A magnetic sensor reads our wheelchair joystick, and stray fields from motors or loudspeakers must not disturb it. Design the screen that goes round it from below. Datum: centre of the sensor board's underside; z up, in mm.

The board is 38 round and 1.6 thick, with a tab 21 wide running out to y 28. Two 2.2 screws at (±16, 0) come up from below through the screen and the board into the joystick's housing, whose skirt is 38.6 across at most. The stick's magnet hangs on the axis between z 6.5 and 10.5. Below, two fixing bosses of the box's floor reach up to z −2.4. Ribs of the box stand 23.7 to either side, and another, up to z 0.6, crosses at y −22.1. Four screws with heads 5.5 across, at (±17.5, ±17.5), are driven up past the screen to fix the joystick in the box. No load beyond the screws' grip. Damp air, −25 to 50 °C, 5,000 a year.

Screening a steady magnetic field takes iron, not copper or aluminium, so this is a cup of DC01 steel, plated against damp. At 0.5 mm thick it is blanked, drawn in one stroke, then trimmed and pierced.

The wall rises 12 mm from the cup's floor, 1.5 mm past the top of the magnet, so sensor and magnet both sit inside. The inside is 41 mm across with a 1.5 mm floor radius, three times the thickness, which the sheet draws without tearing. The flat of the floor is then 38 mm across, just the board's size, and the board lies flat instead of riding up on the bend.

A 22 mm wide notch lets the board's tab out with 0.5 mm on each side. Two 2.6 mm holes take the screws that already hold the board, so the cup needs no fixings of its own. Its outside, 42 mm across, clears the side ribs by 2.7 mm, the rib at y −22.1 by 1.1 mm and the heads of the joystick's fixing screws by 1 mm, and its floor stays 1.9 mm above the bosses.

The part in FreeCAD (millimetres):

```python
"""Shield cup."""

import FreeCAD as App
import Part
from FreeCAD import Vector

SMALL_CLEAR = 2.6
SKIRT_R = 19
SENSOR_SCREWS = [(-16, 0), (16, 0)]
TAB_W = 21
SHIELD_T, SHIELD_BEND, SHIELD_H = 0.5, 1.5, 12


def make_shield_form(grow, height):
    """The inside of the shield cup, or with grow its outside; the floor's top is at z = 0."""
    form = Part.makeCylinder(SKIRT_R + SHIELD_BEND + grow, height + grow, Vector(0, 0, -grow))
    bottom_edge = min(form.Edges, key=lambda e: e.CenterOfMass.z)
    return form.makeFillet(SHIELD_BEND + grow, [bottom_edge])


outside, inside = make_shield_form(SHIELD_T, SHIELD_H), make_shield_form(0, SHIELD_H)
# notch for the board's tab
notch = Part.makeBox(
    TAB_W + 1, 12, 3 * SHIELD_H,
    Vector(-(TAB_W + 1) / 2, SKIRT_R + 2 - 12 / 2, -3 * SHIELD_H / 2),
)
shield = outside.cut(inside).cut(notch)
for x, y in SENSOR_SCREWS:
    shield = shield.cut(Part.makeCylinder(SMALL_CLEAR / 2, SHIELD_T, Vector(x, y, -SHIELD_T)))

result = shield
Part.show(result)
```
